This plate closes the back of a robot joint's motor and carries the rear shaft bearing (Ø42, from 4.5 below to 2.5 above the housing's deck) and a brake that strikes with 2 kN; we need 18,000 a year. Measured from deck and wire port, the housing has a Ø85.1 bore below, Ø109 of room above and, at radius 49.5, M4 threads at 55, 145, 235 and 325°, M3 standoffs 10° before each, and a 4 mm dowel at 216°. On top, given as distance out and to each side, stand an encoder board (M2.5, 33.3 and 8.5, at 90°), a solenoid (M2.5, 47 and 9, at 270°), a 24 x 10 catch guide (centre 37, M3 at 7, at 270°) and a tie post (M2.5, 46 out, 15 to the left of 0°), while a 10 mm lead bush sits 37.85 out at 0° and the clutch turns 4.5 above the deck.

The bearing has to run true to the motor's bore, so pilot and bearing seat are turned in one chucking, in 6061-T6. The pilot is Ø85.06 and 1.2 long. The seat is Ø42.02 in a Ø48 boss, and a 1.5 mm lip stops the bearing at its height.

The rim is 4 thick: it stays 0.5 under the clutch and gives the small screws a through thread.

The brake's blow decides the rest. The guide stands in a pocket 1.2 deep, whose end takes 2,000 / (10 × 1.2) = 167 MPa even if the guide's screws do nothing. Four M4 screws at about 5 kN each, with friction of 0.15, hold the plate with 3 kN against 2. The dowel's slot is 0.6 longer along the radius, so the dowel sets the angle and leaves centring to the pilot. At Ø107.6 the rim clears the housing by 0.7.

CAD program (CadQuery, mm):

```python
"""Large bearing plate. The housing's deck lies at z = 11.5; z points away from the motor, and x to the wire port."""

from math import cos, radians, sin
import cadquery as cq

LEAD_IN = 0.5
EDGE = 0.3
SLIP = 0.02
STATOR_BOND = 0.05  # the stator is bought to size, so its epoxy line goes into the bore
CLEAR = {3: 3.4, 4: 4.5}

r, wall = 58, 3.5
post_r, posts = 49.5, (45, 135, 225, 315)
gear_seat = -20
# motor, shaft and bearings
stator_r, gap_r, stack, winding, stator_rim = 42.5, 31.5, 16, 5.5, 2.2
bearing_r, bearing_width = 21, 7
brake_at = 270
# From full speed the star strikes the catch with 2 kN; the bearing plate's screws (thread, length, degrees beside each standoff) grip 3 kN
guide, solenoid_r, plate_screw, dowel_at = 10, 42, (4, 12, 10), 216
# Encoders: the master track has 64 pole pairs of 2.56
master_r, reader_hole, reader_at = 26.1, (9, 8.5), 90
# board
tie_r = 46
sockets = {"port": (0, 33, 11)}

PLATE_THICK = 4
PILOT = 1.2
DOWEL_SLOT = 0.6
GREASE_WALL = 1
HALL_ROWS = 3.6
SOLENOID_HOLE = (5, 9)
GUIDE_SCREW = 7
GUIDE_SUNK = 1.2
LEAD_HOLE = 10

inner = r - wall
stator_seat = stator_r + STATOR_BOND
stack_z = gear_seat + GREASE_WALL + 1 + winding
winding_top = stack_z + stack + winding
lead_r = (stator_r - stator_rim + gap_r + 1.3) / 2
lead_exit = lead_r + 1.3
deck = winding_top + 2.5
plate = deck + PLATE_THICK
rear_bearing = plate - 1.5 - bearing_width
sensor_r = master_r - HALL_ROWS / 2
tie_post = (tie_r, sockets["port"][2] + 4)
DOWEL = 4


def polar(r, angle, aside=0):
    a = radians(angle)
    return (r * cos(a) - aside * sin(a), r * sin(a) + aside * cos(a))


def both_sides(r, angle, aside):
    return [polar(r, angle, side * aside) for side in (1, -1)]


plate_screw_angles = [a + plate_screw[2] for a in posts]

outer, boss, lip, seat = inner - 0.7, bearing_r + 3, bearing_r - 1.5, rear_bearing + bearing_width
bore, pilot_r = bearing_r + SLIP / 2, stator_seat - SLIP
bearing_plate_section = [
    (bore, rear_bearing + LEAD_IN), (bore + LEAD_IN, rear_bearing),
    (boss, rear_bearing), (boss, deck - PILOT),
    (pilot_r - EDGE, deck - PILOT), (pilot_r, deck - PILOT + EDGE),
    (pilot_r, deck),
    (outer - 0.8, deck), (outer, deck + 0.8),
    (outer, plate - EDGE), (outer - EDGE, plate),
    (lip + EDGE, plate), (lip, plate - EDGE),
    (lip, seat), (bore, seat),
]

# threads are plain, at their major diameter
threads = [
    *both_sides(sensor_r + reader_hole[0], reader_at, reader_hole[1]),
    *both_sides(solenoid_r + SOLENOID_HOLE[0], brake_at, SOLENOID_HOLE[1]),
    tie_post,
]
guide_r = solenoid_r - guide / 2

result = (
    cq.Workplane("XZ")
    .polyline(bearing_plate_section).close()
    .revolve(360, (0, 0, 0), (0, 1, 0))
    .copyWorkplane(cq.Workplane("XY", origin=(0, 0, plate)))
    .pushPoints([polar(post_r, a) for a in posts]).hole(CLEAR[3])
    .pushPoints([polar(post_r, a) for a in plate_screw_angles]).hole(CLEAR[plate_screw[0]])
    .pushPoints([(lead_exit, 0)]).hole(LEAD_HOLE)
    .pushPoints(threads).hole(2.5)
    .pushPoints(both_sides(guide_r, brake_at, GUIDE_SCREW)).hole(3)
    .pushPoints([polar(guide_r, brake_at)])
    .slot2D(2 * GUIDE_SCREW + guide, guide, brake_at + 90)
    .cutBlind(-GUIDE_SUNK)
    .pushPoints([polar(post_r, dowel_at)])
    .slot2D(DOWEL_SLOT + DOWEL + SLIP, DOWEL + SLIP, dowel_at)
    .cutBlind(-PLATE_THICK)
)
```
